A hand-turned pump counts its turns with a small magnet, geared up sixteen times from the pump's cam. One intermediate gear makes both steps. Datum: its inner end, next to a fixed boss; z runs outward along a fixed 2 mm steel pin.

- Driven by a 104-tooth gear: module 0.5, 20°, profile shift -0.3, z 8.3 to 11.3, centre distance 29.25 mm. The idler turns eight times as fast.
- Drives a 12-tooth pinion: shift +0.3, z 4 to 8, centre distance 9 mm. The pinion turns twice as fast again.
- The pinion carries a 13 mm magnet at z 0 to 4.
- Housing wall at z = 13.7.
- Up to 16 turns a second, almost no load, no oil.
- 4,000 a year.

The ratios and centre distances call for 13 teeth toward the large gear and 24 toward the pinion. Acetal runs dry on a steel pin, and moulding both rows in one piece keeps them in step.

Thirteen teeth at 20° would be undercut, so they get a +0.3 shift; about +0.24 is needed. The 24 teeth take -0.3. Each mesh then sums to zero and keeps its given centre distance.

The 24-tooth row lies at z 5 to 7.5, 1 mm clear of the magnet. The 13-tooth row runs on to 12.4, wider than its mate, so end play can't unmesh it. Beside the magnet only 2.5 mm of radius is free, so the hub there is 4.4 mm across, tapering toward its end. The 2.15 mm bore runs freely on the pin and is countersunk at its outer end. Overall length is 13.4 mm, which leaves 0.3 mm to the wall.

CAD program (FreeCAD, mm):

```python
"""Idler."""

import FreeCAD as App
import Part
from FreeCAD import Vector
from math import acos, cos, degrees, pi, radians, sin, tan

DRAFT = 0.6
MODULE = 0.5
SHIFT = 0.3
BACKLASH = 0.08
IDLER_TEETH = (13, 24)
TRAIN_H = 13.4
AXLE_D = 2
MAGNET_H = 4
IDLER_HUB = MAGNET_H + 1


def lean(height):
    """How far a drafted wall moves in over its height."""
    return abs(height) * tan(radians(DRAFT))


def polar(r, angle, z):
    return Vector(r * cos(radians(angle)), r * sin(radians(angle)), z)


def teeth(count, shift, z0, z1):
    """Involute spur teeth, 20 degrees."""
    pitch, angle = MODULE * count / 2, radians(20)
    base, root, tip = pitch * cos(angle), pitch + MODULE * (shift - 1.25), pitch + MODULE * (shift + 1)
    start = max(base, root)
    radii = [start, (start + tip) / 2, tip]
    half = (MODULE * (pi / 2 + 2 * shift * tan(angle)) - BACKLASH / 2) / (2 * pitch) + tan(angle) - angle
    widths = [degrees(half - tan(acos(base / r)) + acos(base / r)) for r in radii]
    edges = []
    for i in range(count):
        turn = 360 * i / count
        rising = [polar(r, turn - w, z0) for r, w in zip(radii, widths)]
        falling = [polar(r, turn + w, z0) for r, w in zip(radii, widths)][::-1]
        root_start = polar(root, turn + widths[0], z0)
        root_end = polar(root, turn + 360 / count - widths[0], z0)
        if base > root:
            edges.append(Part.LineSegment(polar(root, turn - widths[0], z0), rising[0]).toShape())
        edges.append(Part.Arc(*rising).toShape())
        edges.append(Part.LineSegment(rising[-1], falling[0]).toShape())
        edges.append(Part.Arc(*falling).toShape())
        if base > root:
            edges.append(Part.LineSegment(falling[-1], root_start).toShape())
        edges.append(Part.LineSegment(root_start, root_end).toShape())
    wheel = Part.Face(Part.Wire(edges))
    return wheel.extrude(Vector(0, 0, z1 - z0))


def axle_bore():
    radius, sink_radius = (AXLE_D + 0.15) / 2, AXLE_D / 2 + 0.4
    depth = (sink_radius - radius) / tan(radians(30 / 2))
    hole = Part.makeCylinder(radius, TRAIN_H)
    sink = Part.makeCone(radius, sink_radius, depth, Vector(0, 0, TRAIN_H - depth))
    return hole.fuse(sink)


hub = Part.makeCone(4.4 / 2 - lean(IDLER_HUB), 4.4 / 2, IDLER_HUB)
idler = hub.multiFuse([
    teeth(IDLER_TEETH[1], -SHIFT, IDLER_HUB, MAGNET_H + 3.5),
    teeth(IDLER_TEETH[0], SHIFT, MAGNET_H + 3.5, TRAIN_H - 1),
    Part.makeCylinder(4.4 / 2, 1, Vector(0, 0, TRAIN_H - 1)),
])
idler = idler.cut(axle_bore()).removeSplitter()

result = idler
Part.show(result)
```
